Until a motor is wired, its power socket needs a cover that keeps dirt and knocks away from four pins, stays on in transport, and comes off by hand without a tool. The socket is an upright rectangular wall, 14.4 by 7.2 mm outside with 1.2 mm corner radii, 6 mm high above a flat base. The pins end 1 mm below its rim. At each short end a gusset, 1.6 mm thick, widens the wall to 15.3 mm at the base and tapers back to it 2.4 mm higher up. The cover sees only shipping and storage, and is thrown away at installation. We ship 50,000 motors a year, with one such cover on each.

A cover that is used once should be one cheap piece with no catch, so it holds by its own stretch. It is moulded in soft TPE, with a hollow 0.25 mm smaller on each side than the socket's wall: 13.9 by 6.7 mm. Pushed on, it stretches by 3.6 % along the wall and 7.5 % across.

The hollow is 6.2 mm deep before it narrows, so the cap seats on the base with 0.2 mm over the rim. Near the mouth it widens to 15.3 mm over a height of 2.4 mm, which lets the gussets in without spreading the cap.

Outside, it measures 17.4 by 10.2 mm. Above a 5.4 mm shoulder it draws in to a narrow tip, 9.7 mm high, for the fingers to pull. The parting line lies at the rim, and the hollow never widens above its mouth, so the core draws straight out.

The model, in CadQuery:

```python
"""Power cap."""

import cadquery as cq

POWER_SHROUD = (14.4, 7.2, 6)
SHROUD_R = 1.2
LATCH = (0.45, 1.6, 2.4)
CAP_ROOM = 0.2  # over the shroud
POWER_CAP = (1.5, 5.4, 9.7, 0.25)
CAP_CROWN = [(0.14, 0.97), (0.28, 0.89), (0.4, 0.77), (0.52, 0.63), (0.64, 0.49), (0.77, 0.35), (0.9, 0.22), (1, 0.08)]  # share of the rise, share of the width


def rounded(width, depth, corner, z=0):
    sketch = cq.Sketch().rect(width, depth).vertices().fillet(corner).reset()
    return sketch.moved(cq.Location(cq.Vector(0, 0, z)))


def cap_hollow(size, corner, top, latch=None, grip=0):
    hollow = cq.Workplane("XY").placeSketch(rounded(size[0], size[1], corner)).extrude(size[2])
    if latch:
        hollow = hollow.union(
            cq.Workplane("XY").rect(size[0] + 2 * (latch[0] + grip), latch[1] + CAP_ROOM).extrude(latch[2])
        )
    sections = [
        rounded(size[0] * share, size[1] * share, corner * share, z)
        for z, share in ((size[2], 0.75), (top, 0.15))
    ]
    return hollow.union(cq.Workplane("XY").placeSketch(*sections).loft(ruled=True))


def shipping_cap(fits, corner, wall, shoulder, tip, grip, latch=None):
    """A soft cap that is stretched over a shroud of the size "fits" and rises to a drawn-out tip."""
    width, depth = fits[0] + 2 * wall, fits[1] + 2 * wall
    cap = cq.Workplane("XY").placeSketch(rounded(width, depth, corner + wall)).extrude(shoulder)
    sections = [
        rounded(width * share, depth * share, (corner + wall) * share, shoulder + rise * (tip - shoulder))
        for rise, share in [(0, 1), *CAP_CROWN]
    ]
    crown = cq.Workplane("XY").placeSketch(*sections).loft()
    hollow = cap_hollow(
        (fits[0] - 2 * grip, fits[1] - 2 * grip, fits[2] + CAP_ROOM), corner - grip, tip - wall - 0.3, latch, grip
    )
    return cap.union(crown).cut(hollow)


result = shipping_cap(POWER_SHROUD, SHROUD_R, *POWER_CAP, LATCH)
```
